Frame for a small gripper that holds a drill guide. The roll axis is x, from the wrist bearing's end face; y is across, z up.

- Bearing: 17 mm face, M2 threads at (y, z) = (0, 6.25) and (±3.5, −5.2), and a 7 mm hub standing 1.1 mm out.
- Servo: shaft upward at x = 11.5, y = 0. Case 20 mm wide, y −30.3 to 10.1, top at z = 4.7. Its ears' upper faces are at z = −2.8, with M3 holes at x = 6.5 and 16.5, y = −34.9 and 14.7.
- Jaws: they slide on two fixed 3 mm rods, 100 long, at x = 4.2 and 21.0, z = 7.7. Sliders reach down to z = 5.0 and out to y = ±46.5. Fingers start at x = 24.5.
- Guide: upright at x = 35.2, 24 mm across from z = −6 to 13.75 and 26 mm above and below.

Each jaw squeezes with up to 24 N. Keep it light; it gets wiped clean. Ten a year.

Rods, servo and bearing must stay square to each other, so I mill the frame from one piece of 6061.

A deck with its top at z = 4.7 lies level with the servo and 0.3 mm under the sliders. It is 2.5 mm thick, but 7.5 mm where the servo's ears screw up into it. Cheeks 3 mm thick at the deck's ends start at y = ±47, just beyond the sliders, and grip the rods in 2.98 mm holes.

The rear wall has only 1.5 mm between bearing and servo. I make it 1.42 mm, enough to sink the M2 heads, which need 1.24. Its 7.02 mm hole centres on the hub.

A window lets the servo's case through. The bar in front of it is 2.6 mm wide, and only 1.3 mm where the deck is hollowed for the guide. That is the weakest place.

The model, in build123d:

```python
"""Gripper body. Here x starts at the wrist's pivot axis, 36.78 mm behind the bearing's end face; y and z are the brief's."""

from collections import namedtuple
from build123d import *

CLEAR = {2: 2.4, 3: 3.4, 4: 4.5, 5: 5.5}
SUNK_HEAD = 2.24  # ISO 10642, times the thread
DOWEL_TIGHT = 2.98
SHEET = 1.52
Servo = namedtuple("Servo", "length width ears ear_t pitch_x pitch_y up down nose collar horn_d horn_top step", defaults=[None])
STANDARD = Servo(40.4, 20, 54.5, 2.5, 49.5, 10, 10, 26.7, 10.1, 13, 24, 16.5)
WRIST_FORK_L = 29.3
ROLL_PLATE = (60, 26, 3.04)
JOURNAL_L = 2.9
JOURNAL_PLAY = 0.04
SPLINE_HUB = (7, 4)
JOURNAL_SCREWS = [(0, 6.25), (-3.5, -5.2), (3.5, -5.2)]
GRIP_AXIS, GRIP_EARS_Z, GRIP_WALL_W, GRIP_WALL_H = 48.3, -5.3, 36, 18
DECK_T, DECK_W, DECK_FRONT, CHEEK_T, CHEEK_H = 2.5, 100, 61, 3, 6
ROD_X = (41, 57.8)
ROD_Z = 7.7
GUIDE_AT = 72
WAIST_D = 24
HIGH = (Align.CENTER, Align.CENTER, Align.MAX)
CUT = Mode.SUBTRACT


def block(x, y, z, mode=Mode.ADD):
    """A box between two values on each axis."""
    with Locations((min(x), min(y), min(z))):
        Box(abs(x[1] - x[0]), abs(y[1] - y[0]), abs(z[1] - z[0]), align=Align.MIN, mode=mode)


def both(width):
    return -width / 2, width / 2


def grid(a, b):
    return [(u, v) for u in both(a) for v in both(b)]


def facing(way, *points):
    """Places on a face that looks along way."""
    return Locations(*[Plane(p, z_dir=way).location for p in points])


def drill(d, depth, pointed=False):
    Cylinder(d / 2, depth, align=HIGH, mode=CUT)
    if pointed:
        with Locations((0, 0, -depth)):
            Cone(0, d / 2, 0.3 * d, align=HIGH, mode=CUT)


def countersink(d):
    Cone(d / 2, (SUNK_HEAD * d) / 2, (SUNK_HEAD - 1) * d / 2, align=HIGH, mode=CUT)


def ear_holes(s):
    return [(s.nose - s.length / 2 + x, y) for x, y in grid(s.pitch_x, s.pitch_y)]


def ear_ends(s):
    return [s.nose - s.length / 2 + x for x in both(s.ears)]


ROLL_FACE = WRIST_FORK_L + SHEET + ROLL_PLATE[2]
GRIP_BACK, GRIP_FACE = ROLL_FACE + JOURNAL_PLAY / 2 + JOURNAL_L, GRIP_AXIS - STANDARD.width / 2 - 0.1
DECK_UNDER, DECK_TOP = GRIP_EARS_Z + STANDARD.ear_t, GRIP_EARS_Z + STANDARD.up
DECK_SEAT = (ear_ends(STANDARD)[0] - 0.5, GRIP_WALL_W / 2)  # it is thick where the servo's ears lie
DECK_WINDOW = (GRIP_FACE, 2 * GRIP_AXIS - GRIP_FACE), (STANDARD.nose - STANDARD.length - 0.2, STANDARD.nose + 0.2)
GRIP_EARS = [(GRIP_AXIS + x, y) for y, x in ear_holes(STANDARD)]

long = GRIP_BACK, DECK_FRONT
with BuildPart() as body:
    block(long, both(DECK_W), (DECK_TOP - DECK_T, DECK_TOP))
    block(long, DECK_SEAT, (DECK_UNDER, DECK_TOP))
    block((GRIP_BACK, GRIP_FACE), both(GRIP_WALL_W), both(GRIP_WALL_H))
    for side in (-1, 1):
        block(long, (side * DECK_W / 2, side * (DECK_W / 2 - CHEEK_T)), (DECK_TOP, DECK_TOP + CHEEK_H))
    with BuildSketch(Plane.XY.offset(DECK_UNDER)):
        with Locations(tuple(sum(ends) / 2 for ends in DECK_WINDOW)):
            RectangleRounded(*(b - a for a, b in DECK_WINDOW), 1.6)
        with Locations((GUIDE_AT, 0)):
            Circle(WAIST_D / 2 + 0.3)
    extrude(amount=DECK_TOP - DECK_UNDER, mode=CUT)
    with Locations(*[(x, y, DECK_TOP) for x, y in GRIP_EARS]):
        drill(3, DECK_TOP - DECK_UNDER)
    with facing((0, 1, 0), *[(x, DECK_W / 2, ROD_Z) for x in ROD_X]):
        drill(DOWEL_TIGHT, DECK_W)
    with facing((1, 0, 0), (GRIP_FACE, 0, 0)):  # the spline hub is its pilot
        drill(SPLINE_HUB[0] + 0.02, GRIP_FACE - GRIP_BACK)
    with facing((1, 0, 0), *[(GRIP_FACE, y, z) for y, z in JOURNAL_SCREWS]):
        drill(CLEAR[2], GRIP_FACE - GRIP_BACK)
        countersink(2)

result = body.part
```
